Leads and two couplings run across the flat side of a robot's wrist, and a fitter must reach them without taking the wrist off. Design the cover. Datum: the swivel axis, where it crosses the joint face; x points to the tool, z across.

The wrist's outline at the joint is ±82 in z from x -80 to 0, ±81 at -160, ±83 at -225, ±73 at -268 and ±46 at -294. It ends at -301, and in front it rounds off at x 85. The cover's outside should run on from it without a step.

M5 threads, 12 deep, are at x -200, -66 and -20 with z ±70, and at x 64 and -274 with z ±36. The leads rise up to 19 mm above the face, between x -240 and 50 and within z ±54. Beyond z ±45 they rise no more than 13 mm, nor do they ahead of x 0, where they keep within 53 of the axis. Behind x -232 they rise no more than 8 mm and keep within z ±53. Expect coolant mist and knocks; the weight hangs far out on the arm. Yearly number: 400.

The outside has to continue a curved casting, so a sand casting in the light alloy A356 is the direct way: one core forms the inside, and only the joint face and the screw holes are machined.

The cover stands about 28 mm high. Its hollow is 20 mm deep, 1 mm more than the leads need, with sides that lean in by 10°. That leaves a roof of about 8 mm against knocks, thinning to about 6 mm toward the hollow's sides and rear.

Ten M5 screws follow the given threads. Each head sits in an 11 mm counterbore, whose floor lies 12 mm above the joint face. On the joint side each hole opens into a well, 13 wide and 5 deep to its shoulder. The drill's cone runs on from there, and leaves 4.7 to 5.6 mm of metal under the head. The wells take the heads of the screws that hold the casting while its joint face is milled, so it needs no clamping lugs. The joint is bedded in liquid gasket against the mist.

The model, in FreeCAD:

```python
"""Gear cover. The origin lies on the swivel axis, 122 mm below the joint face; y points outward."""

import math
import FreeCAD as App
import Part
from FreeCAD import Vector

FOREARM_LENGTH = 1035
X, Y = Vector(1, 0, 0), Vector(0, 1, 0)
STOCK = 3  # on every machined face of a casting
METRIC = {5: (0.8, 5.5, 8.5, 4, 11)}
FOREARM_END = 672
WRIST_BACK = FOREARM_END - FOREARM_LENGTH
FORK_R = 86
GEAR_COVER_Y = 122
WRIST_ROWS = [(WRIST_BACK - STOCK, 95, 95, 95, 2, 2), (-345, 96, 97, 95, 2, 2), (-326, 101, 103, 93, 2.2, 2.2), (-312, 119, 112, 91, 2.8, 2.5), (-294, 132, 128, 89, 3.2, 2.9), (-268, 137, 146, 88, 3.3, 3.4),
              (-225, 138, 151, 89, 3.2, 4.8), (-160, 136, 150, FORK_R, 2.9, 5), (-80, 136, 150, FORK_R, 3, 5.5)]
CABLE_ROOM = 20
GEAR_COVER_SCREWS = [(x, z) for x in (-200, -66, -20) for z in (-70, 70)] + [(64, z) for z in (-36, 36)] + [(-274, z) for z in (-36, 36)]


def polar(r, degrees):
    return r * math.cos(math.radians(degrees)), r * math.sin(math.radians(degrees))


def outline(corners, z):
    """A face at height z from corners (u, v, radius)."""
    points = [Vector(u, v, z) for u, v, _ in corners]
    arcs = []
    for i, p in enumerate(points):
        r = corners[i][2]
        back = (points[i - 1] - p).normalize()
        ahead = (points[(i + 1) % len(points)] - p).normalize()
        half = back.getAngle(ahead) / 2
        inward = (back + ahead).normalize()
        reach = r / math.tan(half)
        arcs.append((p + back * reach, p + inward * (r / math.sin(half) - r), p + ahead * reach))
    edges = []
    for i, (start, middle, end) in enumerate(arcs):
        edges.append(Part.Arc(start, middle, end).toShape())
        edges.append(Part.LineSegment(end, arcs[(i + 1) % len(arcs)][0]).toShape())
    return Part.Face(Part.Wire(edges))


def section(x, y0, y1, z0, z1, upper, lower, mid):
    """An outline across X, widest at mid. upper, lower: 2 an ellipse, 3 full, 6 nearly square."""
    y, half, edges = (y0 + y1) / 2, (y1 - y0) / 2, []
    for high, power in ((z1 - mid, upper), (z0 - mid, lower)):
        turns = [k * math.pi / 400 for k in range(401)]
        rise = [abs(math.sin(t)) ** (2 / power) if 0 < k < 400 else 0 for k, t in enumerate(turns)]
        fine = [Vector(x, y + half * math.copysign(abs(math.cos(t)) ** (2 / power), math.cos(t)), mid + high * r) for t, r in zip(turns, rise)]
        run = [0]
        for a, b in zip(fine, fine[1:]):
            run.append(run[-1] + (b - a).Length)
        points, i = [fine[0]], 0
        for k in range(1, 14):
            s = run[-1] * k / 14
            while run[i + 1] <= s:
                i += 1
            points.append(fine[i] + (fine[i + 1] - fine[i]) * ((s - run[i]) / (run[i + 1] - run[i])))
        points.append(fine[-1])
        way = Vector(0, 0, math.copysign(run[-1] / 14, high))
        curve = Part.BSplineCurve()
        curve.interpolate(Points=points, Parameters=[float(k) for k in range(15)], InitialTangent=way, FinalTangent=way * -1)
        edges.append(curve.toShape())
    return Part.Wire(edges)


def even(rows, count):
    """Rows at even steps, on curves that pass through the given ones and never overshoot them."""
    steps = [math.hypot(b[0] - a[0], max(abs(v - u) for u, v in zip(a[1:5], b[1:5]))) for a, b in zip(rows, rows[1:])]
    rates = [[(v - u) / h for u, v in zip(a, b)] for a, b, h in zip(rows, rows[1:], steps)]
    slopes = [rates[0], *([2 * p * q / (p + q) if p * q > 0 else 0 for p, q in zip(a, b)] for a, b in zip(rates, rates[1:])), rates[-1]]
    for i in range(count):
        s, k = i * sum(steps) / (count - 1), 0
        while k < len(steps) - 1 and s > steps[k]:
            s, k = s - steps[k], k + 1
        t, h = s / steps[k], steps[k]
        yield [(1 + 2 * t) * (1 - t) ** 2 * a + t * (1 - t) ** 2 * h * p + t * t * (3 - 2 * t) * b + t * t * (t - 1) * h * q for a, b, p, q in zip(rows[k], rows[k + 1], slopes[k], slopes[k + 1])]


def outward(shape):
    """Turned so that its upper side points toward -y."""
    return shape.rotated(Vector(0, 0, 0), X, 90)


def skin(rows, count):
    """A smooth solid through rows (x, y0, y1, z0, z1, upper, lower, mid)."""
    return outward(Part.makeLoft([section(*row) for row in even(rows, count)], True, False, False, 8))


CABLE_HOLLOW = [(57, -57, 54), (57, 57, 54), (-248, 57, 20), (-262, 0, 40), (-248, -57, 20)]  # in the gear cover


def wrist_skin():
    tip = [(u, 136, 150, half, 3, 5.5) for u, half in (polar(FORK_R, 90 - a) for a in (0, 22, 42, 58, 72, 82))]
    return skin([(x, -half, half, -far, near, a, b, -max(0, far - 95) / 2) for x, near, far, half, a, b in WRIST_ROWS + tip], 40)


COVER_GRIP = 7  # from the floor of each counterbore to the shoulder of its well
COVER_WELL = 5  # in a cover's joint face, round each hole: sinks the head of a screw that holds it while that face is milled


def cover_holes(places, above):
    """Drilled from the joint face, where each has a well, and counterbored from outside."""
    seat = COVER_GRIP + COVER_WELL
    lead = STOCK + 1
    well_r = 13 / 2
    tools = []
    for p in places:
        start = p - Y * lead
        tools.append(Part.makeCylinder(METRIC[5][1] / 2, lead + seat + above, start, Y))
        # the well ends in the drill's cone
        tools.append(Part.makeCylinder(well_r, lead + COVER_WELL, start, Y))
        tools.append(Part.makeCone(well_r, 0, well_r * math.tan(math.radians(31)), p + Y * COVER_WELL, Y))
        tools.append(Part.makeCylinder(METRIC[5][4] / 2, above, p + Y * seat, Y))
    return tools


def gear_cover_casting():
    below = Part.makeBox(600, 200 + GEAR_COVER_Y, 240, Vector(-400, -200, -120))
    depth = CABLE_ROOM + 4
    mouth = outline(CABLE_HOLLOW, -(GEAR_COVER_Y - 4))
    floor = mouth.makeOffset2D(-depth * math.tan(math.radians(10)), 2)
    floor.translate(Vector(0, 0, -depth))
    hollow = outward(Part.makeLoft([mouth.Wires[0], floor.Wires[0]], True, True))
    return wrist_skin().cut(below).cut(hollow)


GEAR_COVER_JIG = cover_holes([Vector(x, GEAR_COVER_Y, z) for x, z in GEAR_COVER_SCREWS], 20)

result = gear_cover_casting().cut(GEAR_COVER_JIG).removeSplitter()
Part.show(result)
```
